A small centrifugal impeller has open vanes underneath. You design the disc that closes them, lets the water in at the middle, and carries the impeller's downward thrust, about 17 N at 2,800 rpm, on a fixed ceramic ring. Water with fine sand is the only lubricant.

Zero is the ceramic ring's flat upper face. The ring has a 33 mm bore, is 1.5 mm thick, and its face is flat out to 39 mm diameter. Fixed parts begin 2.7 mm below zero. The impeller is an acetal moulding 60 mm across, with a 17.5 mm hub through your opening. Its back disc starts at 5.8 mm, and the water passage should be 3 mm high. Six curved vanes, 1.4 mm thick at the back disc and 1.3 mm at their ends, run from radius 17 to 29 mm and end at 2.3 mm. Seen from above, the middle line of each is an arc that starts at radius 17 mm, passes radius 22.5 mm 36° clockwise from there, and ends at radius 29 mm 70° clockwise from the start. They must be joined to your disc permanently and tightly.

Flow is 30 l/min. The need is 320,000 a year.

Acetal slides well on ceramic in water and can be welded to a vane of the same plastic, so the shroud is an acetal moulding.

Its 1.8 mm disc has its inner face at 2.8 mm, which leaves the 3 mm passage. The vanes reach 0.5 mm past that face into grooves 0.6 mm deep. The grooves are 1.1 mm wide for vane ends of 1.3 mm: ultrasonic welding melts the overlap and makes a tight shear joint along every vane.

The opening is 29 mm. Round the 17.5 mm hub that leaves 420 mm², or 1.2 m/s at 30 l/min. A skirt of 32 mm diameter runs down through the ceramic ring with 0.5 mm all round. It restricts the leak back to the inlet and stops 0.5 mm above the fixed parts.

A raised pad, out to 36.6 mm diameter, carries the thrust. It touches the ceramic over about 197 mm², under 0.1 MPa. The rest of the disc stays 1 mm clear.

The part in build123d (millimetres):

```python
"""Impeller shroud. Its skirt runs in the wear ring and its pad on it; grooves narrower than the vanes make the shear joint for welding.
z = 0 is 2.7 mm below the ceramic ring's upper face."""

from math import cos, radians, sin
from build123d import *

WEAR_T = 1.5
WEAR_Z = 1.2
IMPELLER_D = 60
EYE_D = 29
SKIRT_D = 32
VANES = 6
VANE_Z = 5.5
VANE_SINK = 0.5
WELD_GROOVE = 1.1
DISC_T = 1.8
VANE_PATH = ((17, 0), (22.5, -36), (29, -70))  # radius and angle


def polar(r, angle, *z):
    return (r * cos(radians(angle)), r * sin(radians(angle)), *z)


def section(points):
    """Half section through (radius, z) points."""
    with BuildSketch(Plane.XZ) as half:
        Polygon(*points, align=None)
    return half.sketch


def vanes(path, thickness, count):
    with BuildLine() as line:
        ThreePointArc(*[polar(*p) for p in path])
    with BuildSketch() as outline, PolarLocations(0, count):
        SlotArc(line.edge(), thickness)
    return outline.sketch


eye, skirt, rim, pad, under = EYE_D / 2, SKIRT_D / 2, IMPELLER_D / 2, WEAR_Z + WEAR_T, VANE_Z - DISC_T
with BuildPart() as shroud:
    revolve(section([(eye + 0.1, 0.5), (skirt, 0.5), (skirt, pad), (skirt + 2.3, pad), (skirt + 2.8, under), (rim, under), (rim, VANE_Z),
                     (eye + 1.2, VANE_Z), (eye, under)]))
    extrude(Pos(Z=VANE_Z) * vanes(VANE_PATH, WELD_GROOVE, VANES), -VANE_SINK - 0.1, mode=Mode.SUBTRACT)

result = shroud.part
```
